A 50 W halogen lamp dries wafers from under a cleaner's PP cover, and this part, 40 a year, carries it, keeps its heat from the cover, and keeps vapour of water, dilute ammonia and peroxide from its contacts. With depths from its upper face on the lamp's axis, four ceramic sleeves, 8 long, stand on that face at x and y = ±10.5, and M3 × 30 screws on sealing washers 1 thick pass them to reach 8 into a pad; the lamp holder seats 13 deep on M3 × 10 screws at x = ±11, its foot 3 thick; a cup with an M60 × 2 thread, 68 outside, closes from below to 9 deep, with a plain bore of 60.2 for an O-ring of 57 × 2. In the cup an aluminium shield, 52 inside, 55 outside and 40 long, stands on the lamp's window and must meet the part 21 deep, which holds the window on its own O-ring. Two leads leave rearward in a 5 wide grommet, a 90 C cut-out with an 8 long M4 stud must feel the part's heat, and 0.23 kg hangs below.

PTFE conducts heat poorly, bears far more than the cut-out's 90 C and resists the chemicals, so it can stand between a hot lamp and a PP cover. Nearly all faces are round, and the boss is turned from rod.

The floor is 13 thick, which gives the long screws 30 - 1 - 13 - 8 = 8 in the pad. Below it a room 40 wide and 8 deep takes their heads: the washers reach out to 18 from the axis. The holder's screws end in blind threads 8 deep, so they open no path for vapour.

The flange is 68 wide, like the cup, and 9 high. Under it a neck of 57 leaves (60.2 - 57) / 2 = 1.6 for the O-ring's cord of 2, a squeeze of a fifth. The M60 thread follows and ends 21 deep, in a face from 40 to 58 wide that the shield bears on.

The leads rise through the floor and turn out through the flange's rim, where the grommet seals them. The cut-out screws into the same rim, in a thread 9.5 deep.

The model, in CadQuery:

```python
"""Lamp boss. Keeps the lamp's heat from the cover."""

from math import cos, radians, sin, tan
import cadquery as cq

UP = (0, 0, 1)
FRONT = (0, -1, 0)
LAMP_D = 68
LAMP_THREAD = 60
LAMP_RELIEF = 57
LAMP_ROOM = 40
LAMP_FLANGE, LAMP_FLOOR, LAMP_BOSS_H = 9, 13, 21  # depths under the boss's top
LAMP_GROMMET = (1, 5, 4)
CUT_OUT_ANGLE = 118
CUT_OUT_THREAD = 9.5
LAMP_SCREWS, SOCKET_SCREWS, LAMP_LEAD_HOLE = [(x, y) for x in (-10.5, 10.5) for y in (-10.5, 10.5)], [(-11, 0), (11, 0)], (0, 16.5)
METRIC = {2: (0.4, 2.4, 3.8, 1.5, 4, 1.6), 3: (0.5, 3.4, 5.5, 2.5, 5.5, 2.4), 4: (0.7, 4.5, 7, 3, 7, 3.2), 5: (0.8, 5.5, 8.5, 4, 8, 4.7),
          6: (1, 6.6, 10, 5, 10, 5.2), 8: (1.25, 9, 13, 6, 13, 6.8)}


def disc(d, z0, z1, at=((0, 0),)):
    return cq.Workplane("XY", origin=(0, 0, z0)).pushPoints(at).circle(d / 2).extrude(z1 - z0)


def peg(d, length, way, start):
    return cq.Workplane(cq.Plane(origin=start, normal=way)).circle(d / 2).extrude(length)


def tap(m, depth, way, start):
    """A blind thread, with its core hole three pitches deeper."""
    pitch = METRIC[m][0]
    return peg(m, depth, way, start).union(peg(m - pitch, depth + 3 * pitch, way, start))


LAMP_LEADS = (LAMP_GROMMET[1], LAMP_D / 2 - LAMP_LEAD_HOLE[1], FRONT, (0, LAMP_D / 2, -LAMP_FLANGE / 2))  # the leads' way out
LAMP_THREAD_FROM = -LAMP_FLANGE - 3

cut_out_x, cut_out_y = cos(radians(CUT_OUT_ANGLE)), sin(radians(CUT_OUT_ANGLE))
seat = (LAMP_D / 2 * cut_out_x, LAMP_D / 2 * cut_out_y, -LAMP_FLANGE / 2)
lead_top = 1 - LAMP_FLANGE / 2
lead_r = LAMP_LEADS[0] / 2

boss = (
    disc(LAMP_D, -LAMP_FLANGE, 0)
    .union(disc(LAMP_RELIEF, LAMP_THREAD_FROM, -LAMP_FLANGE))
    .union(disc(LAMP_THREAD, -LAMP_BOSS_H, LAMP_THREAD_FROM))
    .faces("<Z").edges().chamfer(1)
    .cut(disc(LAMP_ROOM, -LAMP_BOSS_H, -LAMP_FLOOR))
)
for x, y in SOCKET_SCREWS:
    boss = boss.cut(tap(3, LAMP_FLANGE - 1, UP, (x, y, -LAMP_FLOOR)))
boss = (
    boss.cut(disc(METRIC[3][1], -LAMP_FLOOR, 0, LAMP_SCREWS))
    .cut(peg(*LAMP_LEADS))
    .cut(disc(LAMP_LEADS[0], -LAMP_FLOOR, lead_top, [LAMP_LEAD_HOLE]))
    .cut(cq.Workplane(obj=cq.Solid.makeCone(lead_r, 0, lead_r / tan(radians(59)), cq.Vector(*LAMP_LEAD_HOLE, lead_top), cq.Vector(*UP))))
    .cut(tap(4, CUT_OUT_THREAD, (-cut_out_x, -cut_out_y, 0), seat))
)

result = boss
```
